Design the top cover of a small camera drone's body, 60,000 a year, for outdoor use in dry weather. Heights count from the arms' seam and y runs rearward from the rotors' centre: the lower shell's edge lies at height 7.7, falling 0.16 mm per mm ahead of y = -44.5, and its six hollow posts, topped at 1.5 with 3.7 mm seats 0.8 deep, pass 1.7 x 6 screws from below at (±16.4, -50.3), (±25.6, -9) and (±20.5, 39.8). The cover also locates a 12 mm light ring at y = -19 whose flange top is at 13.35, squeezes a 15 mm foam disc at y = 10 from 15.3 down to 13.8, and lets a battery 33.8 wide, with its top at height 8.9, slide in from the tail, whose 44.8 mm wide cap starts at y = 44.5 and needs room for a thumb before it.

The cover carries little load but locates many things, so it is one ABS moulding with 1.2 mm walls and everything drawn vertically.

Six bosses, 3.6 mm at the tip, hang from the roof to height 0.7. They stand 0.8 mm deep in the lower posts, so the screws clamp and the bosses locate. A collar with a 12.1 mm bore takes the light ring and ends at 13.35, on its flange. A thin round rib ends at 13.8 and presses the foam 1.5 mm, which seals the space inside it from draughts.

At the tail the roof stops at y = 44, 0.5 mm short of the battery's cap, with 0.5 mm beside it. The lintel is at 9.2, 0.3 mm over the pack, and has a bevelled lead-in. The thumb notch is 0.9 mm deep, which would leave only 0.3 mm of wall, so a pad thickens the roof beneath it. The notch is cut by a whole sphere of 9 mm radius, which makes it 7.8 mm wide. `make_sphere` gives only a hemisphere by default, which would leave the notch 3.9 mm wide with a step at the middle, so the program sets `angle1=-90`. The crowned deck, the hood and its step are styling.

The model, in FreeCAD:

```python
"""Upper shell."""

import math
import FreeCAD as App
import Part
from FreeCAD import Vector

WALL = 1.2
DRAFT = 1
PILOT_D = 1.35
BOSS_D = 3.6
SPIGOT = 0.8
SPLIT_Z, SPLIT_KNEE, SPLIT_FALL = 7.7, -44.5, 0.16  # the shells' seam falls toward the nose
RAMP = (-27, -22)
TAIL_Y, TAIL_HALF, TAIL_GAP = 44, 22.4, 0.5
FLANK = [(28.6, -49.3, 3), (32.4, -9, 5), (27.6, 3, 5)]
CANOPY_HALF = [(18.8, -61, 4), *FLANK, (28.4, 51.5, 3)]
DECK = [(-66, 5.2, 0.6), (-59, 7.4, 0.8), (-50, 10, 1.2), (-40, 12.4, 1.8), (-22, 15, 2.4), (0, 16.1, 3), (22, 16.6, 3.7), (44, 16.3, 4), (64, 13.6, 4)]  # y, crown, fall at DECK_SIDE
DECK_SIDE, SHOULDER_R = 30, 1.5
REAR_DECK_HALF = [(19.5, -5.5, 2), (23, 1, 8), (TAIL_HALF, TAIL_Y + 1, 8), (20.8, 58, 4), (9, 60.8, 25)]
APRON_HALF = [(36, -70), (36, -47), (26, -46.5, 3), (22, -42.5, 3), (16.8, -43, 3.5), (13.6, -52, 2)]  # lower ground round the hood
REAR_DECK_STEP, APRON_STEP = 0.5, 0.6
DIMPLE, DIMPLE_D = (22.3, -48.3), 6
TAIL_BEVEL, THUMB_R, THUMB_DEPTH = 0.5, 9, 0.9  # at the seam before the tail cap
BUTTON_Y = -19
RING_D = 12
SHELL_SCREWS, SHELL_TOWER_Z = [(16.4, -50.3), (25.6, -9), (20.5, 39.8)], 1.5
BOARD_Z = 9.3
BOARD_T = 1
BUTTON_Z = 12
RING_Z = BUTTON_Z + 0.35  # the button rests on the switch with play under the ring, so the shell can't hold it pressed
BAROMETER = (0, 10)
FOAM_T = 5
FOAM_SQUEEZE = 0.3
PACK_HALF = 16.9
PACK_PLAY = 0.3
LEAD_IN = 0.7


def slope(degrees):
    return math.tan(math.radians(degrees))


def across(half):
    """A symmetric outline from its corners on the +x side."""
    return [*half, *[(-c[0], *c[1:]) for c in half[::-1]]]


def edges_across(sides, last, first):
    """One value for each edge of a symmetric outline."""
    return [*sides, last, *sides[::-1], first]


def rectangle(x0, x1, y0, y1):
    return [(x0, y0), (x1, y0), (x1, y1), (x0, y1)]


def outline(corners, inset=0, z=0):
    """A closed wire through corners (x, y, radius), moved inward by one inset, or by one for each edge."""
    count = len(corners)
    insets = inset if isinstance(inset, list) else [inset] * count
    points = [Vector(c[0], c[1], z) for c in corners]
    hand = math.copysign(1, sum(points[i - 1].cross(points[i]).z for i in range(count)))
    ways = [(points[(i + 1) % count] - points[i]).normalize() for i in range(count)]
    inward = [Vector(-w.y, w.x, 0) * hand for w in ways]
    bends = []
    for i, corner in enumerate(corners):
        a, b = ways[i - 1], ways[i]
        p, q = points[i] + inward[i - 1] * insets[i - 1], points[i] + inward[i] * insets[i]
        tip = p + a * ((q - p).cross(b).z / a.cross(b).z)
        radius = corner[2] if len(corner) > 2 else 0
        if radius:
            radius = max(radius - math.copysign(1, a.cross(b).z * hand) * (insets[i - 1] + insets[i]) / 2, 0.3)
        half = math.acos(a.dot(b)) / 2
        run = radius * math.tan(half)
        middle = tip + (b - a).normalize() * (radius * (1 / math.cos(half) - 1))
        bends.append((tip - a * run, middle, tip + b * run, radius))
    edges = []
    for (start, middle, end, radius), following in zip(bends, bends[1:] + bends[:1]):
        if radius:
            edges.append(Part.Arc(start, middle, end).toShape())
        if (following[0] - end).Length > 1e-5:
            edges.append(Part.LineSegment(end, following[0]).toShape())
    return Part.Wire(edges)


def tier(corners, levels):
    """A solid through an outline at several levels (height, inset)."""
    return Part.makeLoft([outline(corners, inset, z) for z, inset in levels], True, True)


def prism(corners, z0, z1, inset=0, draft=DRAFT):
    """An outline drawn from z0 to z1; it narrows on the way by the draft."""
    return tier(corners, [(z0, inset), (z1, inset + abs(z1 - z0) * slope(draft))])


def pin(at, d, z0, z1, draft=DRAFT):
    """A round boss or core pin, d across at z0, that narrows toward z1."""
    height = z1 - z0
    return Part.makeCone(d / 2, d / 2 - height * slope(draft), height, Vector(at[0], at[1], z0))


def block(x0, x1, y0, y1, z0, z1, draft=DRAFT):
    """A rib, pad or pocket of those sizes at z0, narrowing toward z1."""
    return prism(rectangle(x0, x1, y0, y1), z0, z1, draft=draft)


def boss(at, tip, root):
    return pin(at, BOSS_D, tip, root, -0.6)


def pilot(at, mouth, depth):
    return pin(at, PILOT_D + 0.05, mouth - 1, mouth + depth, 0.6)


def side_profile(corners, reach=80):
    """An outline in y and z, drawn right across the aircraft."""
    points = [Vector(-reach, y, z) for y, z in corners]
    return Part.Face(Part.makePolygon(points + points[:1])).extrude(Vector(2 * reach, 0, 0))


def both_sides(*points):
    return [(side * x, y) for x, y in points for side in (1, -1)]


def split_height(y):
    return SPLIT_Z - SPLIT_FALL * max(SPLIT_KNEE - y, 0)


def under_split():
    return side_profile([(-100, split_height(-100)), (SPLIT_KNEE, SPLIT_Z), (100, SPLIT_Z), (100, -60), (-100, -60)])


def deck_section(y, crown, fall):
    wide = 1.5 * DECK_SIDE
    left, right = Vector(-wide, y, crown - 2.25 * fall), Vector(wide, y, crown - 2.25 * fall)
    foot = Part.makePolygon([right, Vector(wide, y, -20), Vector(-wide, y, -20), left])
    return Part.Wire([Part.Arc(left, Vector(0, y, crown), right).toShape(), *foot.Edges])


# All that lies under the crowned deck.
deck = Part.makeLoft([deck_section(*row) for row in DECK], True, False, False, 8)


def deck_at(dz):
    return deck.translated(Vector(0, 0, dz))


def crown_edges(shape):
    """The rim of the face that a shape has in the deck."""
    curved = [f for f in shape.Faces if isinstance(f.Surface, Part.BSplineSurface)]
    return max(curved, key=lambda f: f.Area).Edges


def canopy(wall=0):
    """The top of the body, with its hood, hips and rear deck; with a wall, the room under it."""
    lean = edges_across([4, 4.2, 4.6, 8.6], 3, 4)
    top = tier(across(CANOPY_HALF), [(3, wall - 0.25), (9.3 - wall / 2, wall + 0.08), (17.5 - wall / 2, [wall + k for k in lean])])
    top = top.common(deck_at(-wall))
    if not wall:
        top = top.makeFillet(SHOULDER_R, crown_edges(top))
    apron = prism(across(APRON_HALF), 0, 20, inset=-wall, draft=-3)
    top = top.cut(apron.cut(deck_at(-wall - APRON_STEP)))
    rear_deck = prism(across(REAR_DECK_HALF), 3, 20, inset=wall - 0.3, draft=3).common(deck_at(REAR_DECK_STEP - wall))
    return top.fuse(rear_deck).removeSplitter()


def upper_shell_recesses():
    """What is open from above: the place of the tail cap with the bevel and thumb notch before it, and the two dimples at the nose."""
    half, (_, crown, fall) = TAIL_HALF + TAIL_GAP, DECK[-2]
    edge = crown + REAR_DECK_STEP
    under_bevel = Part.makeLoft([deck_section(TAIL_Y - k * TAIL_BEVEL, edge + (k - 1) * TAIL_BEVEL, fall) for k in (2, -1)], True, True)
    bevel = block(-half, half, TAIL_Y - 1.9 * TAIL_BEVEL, TAIL_Y + TAIL_BEVEL / 2, 10, 22, 0).cut(under_bevel)
    thumb = Part.makeSphere(THUMB_R, Vector(0, TAIL_Y, edge + THUMB_R - THUMB_DEPTH), Vector(1, 0, 0))
    dimples = [pin(at, DIMPLE_D - 4.5, 0, 20, -13).cut(deck_at(-APRON_STEP - 0.3)) for at in both_sides(DIMPLE)]
    return [block(-half, half, TAIL_Y, 70, 3, 22, -DRAFT), bevel, thumb, *dimples]


tip, round_tail = SHELL_TOWER_Z - SPIGOT, TAIL_HALF + TAIL_GAP + WALL
room = canopy(WALL).cut(block(-round_tail, round_tail, TAIL_Y - WALL, 70, 2, 22, -DRAFT))
shell = canopy().cut(room)
shell = shell.fuse(block(-4.5, 4.5, TAIL_Y - 4.5, TAIL_Y - 0.5, DECK[-2][1], DECK[-2][1] - 1.5, 20))  # behind the thumb notch
shell = shell.cut([under_split(), *upper_shell_recesses()])

# the lintel over the pack, with its lead-in
bay, lintel = PACK_HALF + PACK_PLAY, SPLIT_Z + WALL + PACK_PLAY
shell = shell.cut([
    block(-bay, bay, TAIL_Y - 3, TAIL_Y + 3, SPLIT_Z - 1, lintel, 3),
    side_profile([(TAIL_Y - LEAD_IN, lintel), (TAIL_Y, lintel), (TAIL_Y, lintel + LEAD_IN)], bay - 0.2),
])

# screw bosses, the collar that the light ring rests in, and the rib that presses into the barometer's foam
under_roof = deck_at(-WALL / 2)
bosses = [boss(at, tip, 20).common(deck_at(-WALL / 2 - (0.4 if at[1] < RAMP[0] else 0))) for at in both_sides(*SHELL_SCREWS)]
collar = pin((0, BUTTON_Y), RING_D + 2.4, RING_Z + 1, 20, -DRAFT).common(under_roof)
on_foam = BOARD_Z + BOARD_T + FOAM_T * (1 - FOAM_SQUEEZE)
rib = pin(BAROMETER, 10.9, on_foam, 20, -DRAFT).cut(pin(BAROMETER, 9.1, on_foam - 1, 21)).common(under_roof)
shell = shell.fuse([*bosses, collar, rib]).removeSplitter()
pilots = [pilot(at, tip, 5.8 if at[1] < RAMP[0] else 9.5) for at in both_sides(*SHELL_SCREWS)]
shell = shell.cut([*pilots, pin((0, BUTTON_Y), RING_D + 0.1, RING_Z, 20)])

result = shell
Part.show(result)
```
